A pipette hangs on the index finger by a hook behind its top. The hook must turn at least 40° each way and stay where it is put. While the thumb presses, the finger pushes up with as much as 40 N, about 20 mm behind the axis.

Heights in mm from the handle's flat top:
- It turns on a nut, 17.5 across, whose 20.5 flange covers it from 12 to 13.5. The volume wheel starts at 13.9.
- The top has nine dimples, 12° apart at radius 10.9 and centred at the back, for a 2 mm ball under a spring (2.2 across, ceiling at 10.17).
- Two opposite lugs, left and right, limit the turn: 27° wide, radius 9 to 10.1, 3 high.
- The ejector key slides at the front, 52° each way, from radius 11.7 outward. Its sockets stop against this part at 0.25.
- A snap-in cover, 15.6 wide and 1.5 thick, lies flush on top behind the nut; its two legs catch at 3.

Wiped with ethanol, autoclaved at 121 °C. 20,000 a year.

The rest is a collar round the nut with a hook at the back. The hook arches over the finger, about 9 mm above the handle's top at its crown, and its tip drops 5.3 mm below that top, so the pipette hangs without being gripped.

The finger's push makes 40 × 20 = 800 N·mm of tilt. The collar meets it with nearly 12 mm of bearing height, and a ledge under the nut's flange takes the lift.

Two tracks under the collar, each 123° wide, let the 27° lugs travel 96°. That is 48° each way, and matches the nine dimples. A blind hole at the back holds spring and ball. At the front the collar keeps to a radius of 11.5 mm, clear of the ejector key.

The hook's root would be a thick lump that sinks and cools slowly in the mould. It is cored from above, with a post left round the detent spring, and recessed for the cover. The recess is 15.8 mm wide, which leaves the 15.6 mm cover a gap of 0.1 mm all round; at the cover's own width there would be none, and a cover moulded slightly large would not lie flush. PP stands ethanol and steam.

The part in CadQuery (millimetres):

```python
"""Finger rest."""

from math import cos, radians, sin
import cadquery as cq

REST_R, REST_L, REST_BORE, REST_STEP, REST_PLACES, REST_GAP, LID_T = 11.5, 13.5, 8.85, 12, 9, 0.25, 1.5
REST_SWING = REST_STEP * (REST_PLACES - 1) / 2
HOOK_UNDER = [(12.9, REST_GAP), (15, 5), (20.5, 8.8), (25.5, 7.3), (27.8, 2), (28.5, -7)]  # radius, height
HOOK_OVER = [(21, REST_L), (27.5, 11.2), (31.2, 4), (32, -7)]
HOOK_EDGE = 1.8
LATCH_X, LATCH_Y, LATCH_W, LATCH_H = 3.4, 10.6, 1.2, 3  # the rest cover's legs
BALL_Y = 10.9
BALL_RISE = 0.57
LUG_ANGLE = 13.5
LUG_L = 3
SPRINGS = {  # wire, outside, active coils, free length, fitted length
    "detent": (0.4, 2.2, 12, 10.5, 9)}
DETENT_H = BALL_RISE + 0.6


def profile(*points):
    """The half section (r, z) of a round piece."""
    return cq.Workplane("XZ").polyline(points).close()


def facing(y):
    """An upright plane at y, with x and height as its axes; it looks to the front."""
    return cq.Workplane("XZ", origin=(0, y, 0))


def wedge(height, half_angle, toward=-90):
    """A sector about the axis, reaching past the handle."""
    corners = [(30 * cos(radians(toward + a)), 30 * sin(radians(toward + a))) for a in (-half_angle, 0, half_angle)]
    return cq.Workplane("XY").polyline([(0, 0), *corners]).close().extrude(height)


def lid_pocket(z):
    """The cover's recess, 0.1 larger than the cover all round."""
    return (
        cq.Workplane("XY", origin=(0, 13, z))
        .rect(15.8, 14.2)
        .extrude(LID_T)
        .edges("|Z")
        .fillet(3.1)
        .cut(cq.Workplane("XY", origin=(0, 0, z)).circle(10.45).extrude(LID_T))
    )


def rest_body():
    r, a = REST_R + 0.14, radians(3)
    x, y = r * cos(a), r * sin(a)
    far_x, far_y = x - 34 * sin(a), y + 34 * cos(a)
    body = (
        cq.Workplane("XY", origin=(0, 0, -8))
        .moveTo(-x, y)
        .threePointArc((0, -r), (x, y))
        .lineTo(far_x, far_y)
        .lineTo(-far_x, far_y)
        .close()
        .extrude(23, taper=1)
    )
    hook = (
        cq.Workplane("XZ")
        .spline(HOOK_UNDER)
        .lineTo(*HOOK_OVER[-1])
        .moveTo(*HOOK_OVER[0])
        .spline(HOOK_OVER, tangents=[(1, 0), (0.03, -1)])
        .moveTo(*HOOK_OVER[0])
        .lineTo(0, REST_L)
        .lineTo(0, REST_GAP)
        .lineTo(*HOOK_UNDER[0])
        .wire()
        .revolve()
    )
    body = body.intersect(hook).cut(hook_tip_cut())
    body = body.edges("%ELLIPSE").fillet(8)
    body = body.faces("%REVOLUTION").faces(">Y").edges("not %CIRCLE").fillet(HOOK_EDGE)
    return body.faces("%REVOLUTION").faces("<Y").edges("not %CIRCLE").fillet(HOOK_EDGE / 2)


def hook_tip_cut():
    """Rounds the hook's end to a tongue."""
    tongue = facing(21).moveTo(0, 5.5).circle(10.8).extrude(-16)
    return facing(21).moveTo(0, -2).rect(30, 14).extrude(-16).cut(tongue)


ledge, track = REST_L - LID_T, LUG_L + REST_GAP
rest = rest_body()

# cored root under the cover
core = (
    profile((10.7, 4.2), (12.4, 4.2), (13.5, 6.3), (19, 10.3), (19.2, REST_L), (10.5, REST_L))
    .revolve()
    .intersect(facing(0).polyline([(-6.8, 2), (6.8, 2), (7, REST_L), (-7, REST_L)]).close().extrude(-20))
    .cut(cq.Solid.makeCone(2.5, 2.3, ledge, cq.Vector(0, BALL_Y, 0)))
)
rest = rest.cut(core).cut(lid_pocket(ledge))

bore = profile((0, 0), (REST_BORE - 0.02, 0), (REST_BORE - 0.05, track), (REST_BORE + 0.06, ledge), (10.5, ledge),
               (10.5, REST_L), (0, REST_L)).revolve()
rest = rest.cut(bore)
rest = rest.cut(cq.Solid.makeCone(1.26, 1.16, DETENT_H + SPRINGS["detent"][4], cq.Vector(0, BALL_Y, 0)))

# tracks for the two stop lugs
for toward in (0, 180):
    sector = wedge(track, REST_SWING + LUG_ANGLE, toward)
    rest = rest.cut(cq.Workplane("XY").circle(10.3).extrude(track).intersect(sector))

x = LATCH_X - 0.05  # holes and ledges for the cover's legs
latch = (
    facing(LATCH_Y)
    .polyline([(x - 0.6, 0), (x + 1.45, 0), (x + 1.55, ledge), (x - 0.1, ledge), (x, LATCH_H), (x - 0.6, LATCH_H)])
    .close()
    .extrude((LATCH_W + 0.2) / 2, both=True)
)
rest = rest.cut(latch).cut(latch.mirror("YZ"))

result = rest
```
